This hand plugs into the wrist of a toy robot's arm and carries stiff cards, 1.5 mm thick and up to 15 g. A child pushes it in, turns it a quarter to lock it, and can set it at other angles, where friction holds it. Taking the wrist's end face as datum, its bore is 5.5 mm across and 6 mm deep, with two sprung pads 5.28 mm apart in the last 2.8 mm. A slit 3.4 mm wide runs along one side of the bore, and there is free room of 7.4 mm diameter behind it. The forearm behind the face is 12.3 × 9.6 mm, with the bore 6.6 mm from its inner side. It's a toy for eight-year-olds, so no sharp tips. Make 100,000 a year.

Moving jaws would need a pivot and a spring to hold 15 g. Two fixed jaws do it with a wedge: the slit between them is 1 mm at its root and opens by 3° a side to about 2.2 mm near the tips. A 1.5 mm card stops about 7 mm deep, and a slope this shallow holds it by friction.

The peg is 5.4 mm across, so the pads grip it 0.06 mm a side. Behind the bore a bit, 3 mm wide and 0.6 mm high, passes the slit and locks after a quarter turn. The peg's diameter is held to ±0.04 mm, because it sets the friction.

The claw is one ABS moulding. A cuff with 1.3 mm walls covers the wrist's end, and the jaws run out to blunt tips, 3.2 mm across, 20.6 mm from the face. V-notches above and below open the cuff, and a slide reaches through to form the bit. The peg is cored so that it doesn't sink.

The part in FreeCAD (millimetres):

```python
"""Claw. Two fixed jaws in one cuff; z runs from the wrist to their tips."""

import math
import FreeCAD as App
import Part
from FreeCAD import Vector

RIB_DRAFT = 0.6
LAND = 2.8  # the straight length of a seat that grips; the rest of it is drafted
RUNNING = 0.2
WRIST_D = 5.4
WRIST_L = 6
BIT_H, BIT_W, BIT_L = 0.6, 3, 2  # a tool's peg has a bit like a key's, which passes the wrist's slit
CLAW_ROWS = [(-4, 10.6, 9.8), (2, 10.2, 9.3), (9, 8.7, 7.6), (14, 7, 5.6), (17.5, 4.4, 3.2)]  # along it, half width, half height
JAW_ROWS = [(-3.9, 3, 6.3, 8.9), (3, 3.6, 5.8, 8.8), (10, 3.9, 4.6, 7.7), (15.5, 3.9, 3.8, 5.9), (19, 3.7, 3, 3.9), (20.6, 3.4, 1.6, 1.6)]  # along it, middle, half width, half height
CLAW_RIDGE = [(-3.95, 10, 1.2, 1.9), (2, 9.6, 1.2, 1.7), (9, 8.3, 1.1, 1.3), (13, 6.9, 0.7, 0.8)]  # along it, middle, half width, half height
CLAW_GAP, CLAW_GAP_Z = 1, 8.5  # the slit between the jaws, at its root
CLAW_WALL = 1.3


def slope(angle):
    return math.tan(math.radians(angle))


def rectangle(x, y, z):
    """The wire of a rectangle about the z axis, from its half width and half height."""
    return Part.makePolygon([Vector(-x, -y, z), Vector(x, -y, z), Vector(x, y, z), Vector(-x, y, z), Vector(-x, -y, z)])


def pin(d, root, tip, draft=RIB_DRAFT):
    """A round pin along z, d across at its tip."""
    foot, way = Vector(0, 0, root), Vector(0, 0, math.copysign(1, tip - root))
    length = abs(tip - root)
    if draft:
        return Part.makeCone(d / 2 + length * slope(draft), d / 2, length, foot, way)
    return Part.makeCylinder(d / 2, length, foot, way)


def bayonet():
    """A tool's peg, along -z from its shoulder, with the bit on +y."""
    behind_eye = -WRIST_L - RUNNING
    end = behind_eye - BIT_L
    bit = pin(WRIST_D + 2 * BIT_H, behind_eye, end + 0.4, 0).common(Part.makeBox(BIT_W, WRIST_D, -end, Vector(-BIT_W / 2, 0, end)))
    land = pin(WRIST_D, behind_eye + LAND, behind_eye, 0)
    return land.fuse([pin(WRIST_D, 0, behind_eye + LAND), pin(WRIST_D - 2 * BIT_L * slope(12), behind_eye, end, 12), bit])


def pod(rows, power=2.15):
    """A smooth solid along z through full ovals (z, middle in x, half width, half height)."""
    spread = lambda c: math.copysign(abs(c) ** (2 / power), c)
    angles = [math.radians(15 + 30 * k) for k in range(12)]
    wires = []
    for z, x, a, b in rows:
        curve = Part.BSplineCurve()
        curve.interpolate(
            Points=[Vector(x + a * spread(math.cos(t)), b * spread(math.sin(t)), z) for t in angles],
            PeriodicFlag=True,
            Parameters=[float(k) for k in range(13)],
        )
        wires.append(Part.Wire([curve.toShape()]))
    return Part.makeLoft(wires, True, False, False, 8)


def claw_room(by):
    rows = [(z, 0, a - by, b - by) for z, a, b in CLAW_ROWS[:-1]]
    return pod([(rows[0][0] - 1, *rows[0][1:]), *rows[1:], (CLAW_ROWS[-1][0] - by, 0, 5.5 - by, 4.4 - by)])


def claw_notch():
    """The V that opens the claw's cuff above and below."""
    half_width, bottom, top, radius = 5.2, CLAW_ROWS[0][0] - 2, 5, 0.5
    half_angle = math.atan2(half_width, top - bottom)
    reach = radius / math.tan(half_angle)
    x, z = reach * math.sin(half_angle), top - reach * math.cos(half_angle)
    crown = top - radius / math.sin(half_angle) + radius
    left, right = Vector(-x, -12, z), Vector(x, -12, z)
    sides = Part.makePolygon([left, Vector(-half_width, -12, bottom), Vector(half_width, -12, bottom), right])
    arc = Part.Arc(right, Vector(0, -12, crown), left).toShape()
    return Part.Face(Part.Wire(sides.Edges + [arc])).extrude(Vector(0, 24, 0))


def claw_gap():
    """The slit between the jaws narrows to its root, so that a card of 1 to 2 mm wedges in it."""
    grow = (30 - CLAW_GAP_Z) * slope(3)
    return Part.makeLoft([rectangle(CLAW_GAP / 2, 12, CLAW_GAP_Z), rectangle(CLAW_GAP / 2 + grow, 12 + grow, 30)], True, True)


claw = pod([(z, 0, a, b) for z, a, b in CLAW_ROWS])
claw = claw.fuse([pod([(z, s * x, a, b) for z, x, a, b in JAW_ROWS]) for s in (1, -1)]).removeSplitter()
ridge = pod([(z, -x, a, b) for z, x, a, b in CLAW_RIDGE])
claw = claw.fuse([ridge, ridge.rotated(Vector(0, 0, 0), Vector(0, 0, 1), 180)]).removeSplitter()
claw = claw.cut([claw_room(CLAW_WALL), claw_notch()])
claw = claw.fuse([pin(WRIST_D + 1.4, CLAW_ROWS[-1][0] - 0.8, 0), bayonet()]).removeSplitter()
claw = claw.cut([claw_gap(), pin(2.2, -WRIST_L - BIT_L - 1, CLAW_GAP_Z - 1.5)])

result = claw.removeSplitter()
Part.show(result)
```
